Carries the fixed half of an optical encoder on the back of a motor. Heights from its seat; angles about the shaft.

- Motor: the tops of three pillars, open between them, form a pilot of 46.96 mm, 2.5 deep below the seat; M2.5 screws at radius 21, at 90°, 210° and 330°. The encoder must turn 5° each way for setting its zero, then lock.
- Circuit board, underside at 15.5: M2 screws at radius 22, at 30°, 150° and 270°; 2.5 mm dowels at radius 22, at 42° and 258°
- Lamp holder: stands at height 3, radius 14.5, 0°; M2 screws 6.2 each side; the lamp's leads leave downward, turn outward and rise to the board at radius 20.2
- Turning: 7 mm shaft; hub 14 across from 4.8 up; glass disc 33.2 across at 13.3 to 14.3
- A key must reach the hub's set screw from the side, at height 8
- Cover's inside: 54 mm across
- 105 °C; 5,000 a year

The lamp and the circuit board, which carries the sensor, need one rigid base with several levels, so I die-cast it in A380 and machine only what locates. The die opens along the axis.

A 3 mm deck, 50 mm across, has a skirt bored to 47 mm, which turns on the motor's pilot with 0.04 mm of play. Bore and seat are turned together. Three slots 2.9 mm wide let the carrier swing 5° each way round its screws.

Three posts rise to 15.5 mm and are faced, so the board lies flat over the disc. They are tapped M2, and two are widened to hold the reamed dowel holes. Lengths of wall, each about 49° long, brace the posts and end at 13 mm, just under the disc; the gaps between them let the key in to the set screw. A 5 × 9.5 mm window in the deck passes the lamp's leads, and a 16 mm hole clears the shaft.

CAD program (CadQuery, mm):

```python
"""Encoder carrier."""

from math import atan2, cos, degrees, dist, radians, sin, tan
import cadquery as cq

DOWEL_D = 2.5
DOWEL_IN = 4.5
DOWEL_REAMER = 2.48
STOCK = 0.5  # left on castings where they are machined
CORE_DRAFT = 2
PILLAR_R = 21
PILLAR_ANGLE, POST_ANGLE = 90, 30
M25_HOLE = 2.9
CARRIER_D, CARRIER_ID, CARRIER_BORE, DECK_T, SKIRT_H = 50, 16, 47, 3, 2
CARRIER_WALL, CARRIER_WALL_H, CARRIER_WALL_ARC = 2, 13, 44  # a key reaches the hub's screw between the walls
POST_R, POST_D, POST_H = 22, 5, 15.5
BOARD_DOWEL_ANGLE = 12  # beside two of the posts
TRIM_ANGLE = 5  # the carrier turns so far each way in its slots
TRACK_R = 14.5
WINDOW_W, WINDOW_FROM, WINDOW_TO = 5, 12, 21.5
HOLDER_PITCH = 12.4


def slope(angle):
    return tan(radians(angle))


def circle_of(radius, count, start=0):
    return [(radius * cos(radians(start + k * 360 / count)), radius * sin(radians(start + k * 360 / count))) for k in range(count)]


POSTS = circle_of(POST_R, 3, POST_ANGLE)
HOLDER_SCREWS = [(TRACK_R, HOLDER_PITCH / 2), (TRACK_R, -HOLDER_PITCH / 2)]
BOARD_DOWELS = [circle_of(POST_R, 3, POST_ANGLE + side * BOARD_DOWEL_ANGLE)[k] for k, side in ((0, 1), (2, -1))]


def turned(*points, angle=360):
    """A solid turned about the Z axis, from the (radius, height) points of half its section."""
    return cq.Workplane("XZ").polyline(points).close().revolve(angle, (0, 0, 0), (0, 1, 0))


TAP_DRILL = {2: 1.6, 2.5: 2.05, 3: 2.5}
PITCH = {2: 0.4, 2.5: 0.45, 3: 0.5}


def drilled_depth(d, thread):
    return thread + 3 * PITCH[d]


def tapped_hole(d, thread):
    """The room of a blind tapped hole, from z = 0 down."""
    core, floor = TAP_DRILL[d] / 2, drilled_depth(d, thread)
    return turned((0, 0), (d / 2, 0), (d / 2, -thread), (core, -thread), (core, -floor), (0, -floor - core * slope(20)))


def dowel_hole():
    """The room of a reamed dowel hole with its lead-in, from z = 0 down."""
    r, pilot, floor = DOWEL_REAMER / 2, DOWEL_D / 2 - 0.05, DOWEL_IN + 1
    return turned((0, 0), (r + 0.2, 0), (r, -0.2), (r, -DOWEL_IN - 0.3), (pilot, -DOWEL_IN - 0.3), (pilot, -floor), (0, -floor - pilot * slope(20)))


POST_THREAD_L = 5.5


def carrier_wall(middle):
    """A drafted wall with round ends, from the X axis round, on a centre line of radius middle."""
    foot = CARRIER_WALL / 2
    top = foot - (CARRIER_WALL_H - DECK_T) * slope(1.5)
    wall = turned(
        (middle - foot, DECK_T), (middle + foot, DECK_T), (middle + top, CARRIER_WALL_H), (middle - top, CARRIER_WALL_H),
        angle=CARRIER_WALL_ARC,
    )
    end = turned((0, DECK_T), (foot, DECK_T), (top, CARRIER_WALL_H), (0, CARRIER_WALL_H), angle=180)
    first = end.rotate((0, 0, 0), (0, 0, 1), 180).translate((middle, 0, 0))
    last = end.translate((middle, 0, 0)).rotate((0, 0, 0), (0, 0, 1), CARRIER_WALL_ARC)
    return wall.union(first).union(last)


def carrier_casting():
    r, bore, hole = CARRIER_D / 2, CARRIER_BORE / 2 - 0.3, CARRIER_ID / 2
    wall_foot = r - 0.1 - CARRIER_WALL

    # Deck and skirt
    carrier = turned((hole, -STOCK), (bore - 0.1, -STOCK), (bore, -SKIRT_H - STOCK), (r, -SKIRT_H - STOCK), (r - 0.1, DECK_T), (hole + 0.2, DECK_T))

    wall = carrier_wall(wall_foot + CARRIER_WALL / 2 - 0.1)
    for k in range(3):
        carrier = carrier.union(wall.rotate((0, 0, 0), (0, 0, 1), POST_ANGLE + 120 * k - CARRIER_WALL_ARC / 2))

    posts = cq.Workplane("XY", origin=(0, 0, DECK_T)).pushPoints([POSTS[1]]).circle(POST_D / 2 + 0.35)
    for post, dowel in zip(POSTS[::2], BOARD_DOWELS):
        centre = ((post[0] + dowel[0]) / 2, (post[1] + dowel[1]) / 2)
        angle = degrees(atan2(dowel[1] - post[1], dowel[0] - post[0]))
        posts = posts.pushPoints([centre]).slot2D(dist(post, dowel) + POST_D + 0.7, POST_D + 0.7, angle)
    carrier = carrier.union(posts.extrude(POST_H + STOCK - DECK_T, taper=1.5))

    # Slots for setting the zero, and the window for the lamp's leads
    slots = (
        cq.Workplane("XY", origin=(0, 0, -STOCK))
        .polarArray(PILLAR_R, PILLAR_ANGLE, 360, 3)
        .slot2D(2 * PILLAR_R * slope(TRIM_ANGLE) + M25_HOLE, M25_HOLE, 90)
        .extrude(DECK_T + STOCK, taper=-CORE_DRAFT)
    )
    window = (
        cq.Workplane("XY", origin=((WINDOW_FROM + WINDOW_TO) / 2, 0, -STOCK))
        .placeSketch(cq.Sketch().rect(WINDOW_TO - WINDOW_FROM, WINDOW_W).vertices().fillet(1.5))
        .extrude(DECK_T + STOCK, taper=-CORE_DRAFT)
    )
    return carrier.cut(slots).cut(window)


def carrier_bore_profile():
    """The pilot bore and the seat, from the skirt's edge inward."""
    r = CARRIER_BORE / 2
    return [(r + 0.3, -SKIRT_H), (r, -SKIRT_H + 0.3), (r, 0), (CARRIER_ID / 2 - 1, 0)]


bore = carrier_bore_profile()
faced = cq.Workplane("XY", origin=(0, 0, -SKIRT_H)).circle(CARRIER_D).extrude(SKIRT_H + POST_H)
carrier = carrier_casting().intersect(faced).cut(turned((0, -SKIRT_H), *bore, (0, 0)))
for x, y in POSTS:
    carrier = carrier.cut(tapped_hole(2, POST_THREAD_L).translate((x, y, POST_H)))
for x, y in BOARD_DOWELS:
    carrier = carrier.cut(dowel_hole().translate((x, y, POST_H)))
carrier = carrier.cut(cq.Workplane("XY").pushPoints(HOLDER_SCREWS).circle(2 / 2).extrude(DECK_T))  # M2

result = carrier
```
